When a ball screw slide overruns at its motor end, the nut runs into an elastic ring. This part holds that ring and passes the blow to the motor bracket. Distances run forward from the bracket's face, on the screw's axis.

- Bracket face: flat, with a 31 mm hole
- Base wall, 0 to 30 mm: recess 58 mm across and 10.1 deep, then a 55 mm hole; both are cut by a 36 mm slot at the top
- Ring: 50 mm outside, 35 inside, 20 long; bonded in place, with its front face at 78 mm
- The ring must stay centred when squeezed
- Screw: 32 mm across, turning, and already in place at fitting
- The part goes in from the motor side and must not come out forward
- Axial load: 14 kN
- Oil and coolant present; 150 a year

The ring's front face is fixed at 78 mm, so its seat lies at 58 mm and the part becomes a long sleeve. It is turned from S355 tube in one chucking, parted off, faced and blackened.

The 35 bore clears the screw by 1.5 mm all round. The body is 54 across, to pass the 55 hole. Its section is π/4 × (54² − 35²) = 1,328 mm², so 14 kN gives only 10.5 MPa.

A head of 57.8 × 10 drops into the recess and stops the sleeve from moving forward. The bracket then shuts it in, with 0.1 mm of end play, so it needs no screws.

At the front, a cup 50.2 across and 2 deep centres the ring while it is bonded and squeezed. The other 18 mm of the ring stands free, so the nut meets no steel first. The outer edges that enter first are broken by 0.5 for fitting.

The part in CadQuery (millimetres):

```python
"""Buffer sleeve. z = 0 bears on the motor bracket, which shuts its head in the base's seat."""

import cadquery as cq

LEAD_IN = 0.5
SADDLE_L = 300
NUT_FLANGE_T = 12
BOSS_L = 45
RING_T = 15
HOLDER_BACK = BOSS_L + RING_T  # from the flange to the saddle's middle
BUFFER_D, BUFFER_BORE, BUFFER_L, BUFFER_CUP, BUFFER_PLAY = 50, 35, 20, 2, 0.2
BUFFER_X = SADDLE_L / 2 - HOLDER_BACK - NUT_FLANGE_T - BUFFER_L
REAR_SLEEVE_D = 54
REAR_SEAT_D = 58
REAR_HEAD = 10


def turned(profile):
    """Revolves (diameter, z) corners about z."""
    return (
        cq.Workplane("XZ")
        .polyline([(d / 2, z) for d, z in profile])
        .close()
        .revolve(360, (0, 0, 0), (0, 1, 0))
    )


head, cup, end = REAR_SEAT_D - BUFFER_PLAY, BUFFER_D + BUFFER_PLAY, BUFFER_X + BUFFER_CUP
sleeve = turned([(BUFFER_BORE, 0), (head, 0), (head, REAR_HEAD - LEAD_IN), (head - 2 * LEAD_IN, REAR_HEAD), (REAR_SLEEVE_D, REAR_HEAD), (REAR_SLEEVE_D, end - LEAD_IN),
                 (REAR_SLEEVE_D - 2 * LEAD_IN, end), (cup, end), (cup, BUFFER_X), (BUFFER_BORE, BUFFER_X)])

result = sleeve
```
